Top plate of a tube-sealing machine, 1200 x 750, 12 a year. It keeps everything on it in line; 60 kg is too heavy. Positions from the front left corner:

- Frame tubes: both sides, y 310–360, 700–750. M6 threads, x 120/440/760/1080, y 335/725, up to 0.7 out.
- Clamps, 16 kg (weight at y 75), at (520,140), (835,140). From each: M8 (±14,-107.5), (±25,55); 6 mm dowels (±41.5,-40). Tube rises 50x7, returns 53x2, its middle 2.5 behind the axis. Guide below: M4 (±38,±17). Outboard pusher: M5 at 80, 120.
- Lifts below: same x, y 284.5; 6 mm dowel, M6 ±25.
- Rail legs (242,305), (632,305): removable 6 mm dowel, M5 (±48,±23).
- Hood posts above: M8, 20 from each corner.
- Duct (495,520): M5 (±46,±46). Mouths (495,238), (875,238): M5 ±38.
- Button boxes x 340/657, y 20: M4 ±50. Valves (1036,80): M4 ±26.
- Bushes: 44 at (960,440), (640,480); 24 at (300,200), (1055,200). Earth: M6 (1000,600).

At 1200 x 750, a 15 mm plate weighs 36 kg in 6061 and 106 in steel, so it is aluminium, anodised. The oxide insulates, so the underside is ground bare round the earth hole, 20 mm across, before the earth lug goes on.

The front edge has no tube under it. A 16 kg clamp's weight acts about 235 mm in front of the rail; taking 300 mm of plate as a cantilever, it sinks about 0.1 mm. 15 mm also gives the M4 and M5 screws full threads.

The laser cuts the outline and large openings. Small holes are drilled, tapped and reamed in a jig, because they carry the machine's line. Clamp and lift dowels are tight in the deck, at 5.97 mm; those of the rail legs slide, at 6.02.

Frame holes are 7.5 mm, to follow the threads' scatter. The tube slots are 62 x 18 with round ends, which leaves 3.3 mm at the sealed end's rear corners. The hood posts' screws are countersunk below, so no head lifts the deck off the frame. All outer edges have a 0.5 mm chamfer.

The part in build123d (millimetres):

```python
"""Deck."""

from build123d import *

UP = (0, 0, 1)
DOWN = (0, 0, -1)
CUT = Mode.SUBTRACT


def grid(xs, ys):
    return [(x, y) for x in xs for y in ys]


def pair(half, middle=0):
    return (middle - half, middle + half)


CLEARANCE = {3: 3.4, 4: 4.5, 5: 5.5, 6: 6.6, 8: 9, 10: 11}
oversize = 7.5
dowel = 6
dowel_seat = dowel - 0.03
dowel_hole = dowel + 0.02
tube = 50
frame_width = 1200
frame_depth = 750
middle_y = 335
deck_earth = (1000, 600)
deck_thick, deck_chamfer = 15, 0.5
stations, beam_y = (520, 835), 140
deck_bolts_x = (120, 440, 760, 1080)
deck_bolts = grid(deck_bolts_x, (middle_y, frame_depth - tube / 2))
deck_cable_holes, deck_cable_hole = [(960, 440), (640, 480)], 44
deck_air_holes, deck_air_hole = [(300, 200), (1055, 200)], 24
button_boxes_x = (340, 657)
button_box_screws = grid(pair(50), [20])
valve_island_at, valve_island_screws = (1036, 80), grid(pair(26), [0])
guide_screws = grid(pair(38), pair(17))
bar = 40
hood_posts = grid((bar / 2, frame_width - bar / 2), (bar / 2, frame_depth - bar / 2))
shuttle_origin = (857, 305, 1426)
risers_x = (242, 632)
pad_screws = grid(pair(48), pair(23))
lift_y = 277
mount_thick = 15
mount_edge_screws = pair(25)
hanger_dowels = grid(stations, [lift_y + mount_thick / 2])
clamp_y = (-120, 75)
clamp_wall = 25
gib_screw_x = 41.5
clamp_screws = grid(pair(14), [clamp_y[0] + clamp_wall / 2]) + grid(pair(25), [55])
clamp_dowels = grid(pair(gib_screw_x), [-40])
bracket_screws = grid((80, 120), [0])
duct_at = (495, 520)
suction_x = (495, 875)
suction_y = 238
suction_screws = grid(pair(38), [0])
manifold_screws = grid(pair(46), pair(46))


def on_z(z, points):
    return [(x, y, z) for x, y in points]


def shifted(points, by):
    return [tuple(a + b for a, b in zip(point, by)) for point in points]


def boss(points, face, d, length, mode=Mode.ADD):
    with Locations(*[Plane(point, z_dir=face) for point in points]):
        Cylinder(d / 2, length, align=(Align.CENTER, Align.CENTER, Align.MIN), mode=mode)


def drill(points, face, d, depth):
    boss(points, -Vector(face), d, depth, CUT)


def countersink(points, face, d, size):
    with Locations(*[Plane(point, z_dir=-Vector(face)) for point in points]):
        Cone(d / 2 + size, d / 2, size, align=(Align.CENTER, Align.CENTER, Align.MIN), mode=CUT)


def outline(plane, points, radius=0):
    with BuildSketch(plane) as sketch:
        Polygon(*points, align=None)
        if sketch.sketch.faces()[0].normal_at().dot(plane.z_dir) < 0:
            Polygon(*reversed(points), align=None, mode=Mode.REPLACE)
        if radius:
            fillet(sketch.vertices(), radius)
    return sketch.sketch


def rounded(plane, us, vs, radius):
    return outline(plane, [(us[0], vs[0]), (us[1], vs[0]), (us[1], vs[1]), (us[0], vs[1])], radius)


def slots(plane, points, length, width, angle=0):
    with BuildSketch(plane) as sketch:
        with Locations(*points):
            SlotOverall(length, width, rotation=angle)
    return sketch.sketch


def plate(xs, ys, thick, radius=0):
    extrude(rounded(Plane.XY, xs, ys, radius), thick)


def break_edges(edges, size):
    """A size of 0 leaves the blank as it is cut."""
    if size:
        chamfer(edges, size)


def rim(part):
    """A flat piece's outline, on both faces."""
    faces = part.faces().sort_by(Axis.Z)
    return faces[0].outer_wire().edges() + faces[-1].outer_wire().edges()


def at_stations(points):
    return [(x + dx, beam_y + dy) for x in stations for dx, dy in points]


def pusher_brackets():
    return [(x + side * dx, beam_y) for x, side in zip(stations, (-1, 1)) for dx, _ in bracket_screws]


broken = deck_chamfer

with BuildPart() as part:
    plate((0, frame_width), (0, frame_depth), deck_thick, 3)
    break_edges(rim(part), broken)
    extrude(slots(Plane.XY, at_stations([(0, 0)]), 62, 18), deck_thick, mode=CUT)
    holes = {deck_cable_hole: deck_cable_holes, deck_air_hole: deck_air_holes, dowel_seat: at_stations(clamp_dowels) + hanger_dowels,
             dowel_hole: grid(risers_x, [shuttle_origin[1]]),
             oversize: deck_bolts,
             CLEARANCE[8]: hood_posts + at_stations(clamp_screws),
             CLEARANCE[6]: [(x + dx, lift_y + mount_thick / 2) for x in stations for dx in mount_edge_screws] + [deck_earth],
             CLEARANCE[4]: [(x + dx, y) for x in button_boxes_x for dx, y in button_box_screws],
             5: [(x + dx, shuttle_origin[1] + dy) for x in risers_x for dx, dy in pad_screws] + shifted(manifold_screws, duct_at)
             + [(x + dx, suction_y) for x in suction_x for dx, _ in suction_screws] + pusher_brackets(),
             4: at_stations(guide_screws) + shifted(valve_island_screws, valve_island_at)}
    for d, points in holes.items():
        drill(on_z(deck_thick, points), UP, d, deck_thick)
    countersink(on_z(0, hood_posts), DOWN, CLEARANCE[8], 4.5)

result = part.part
```
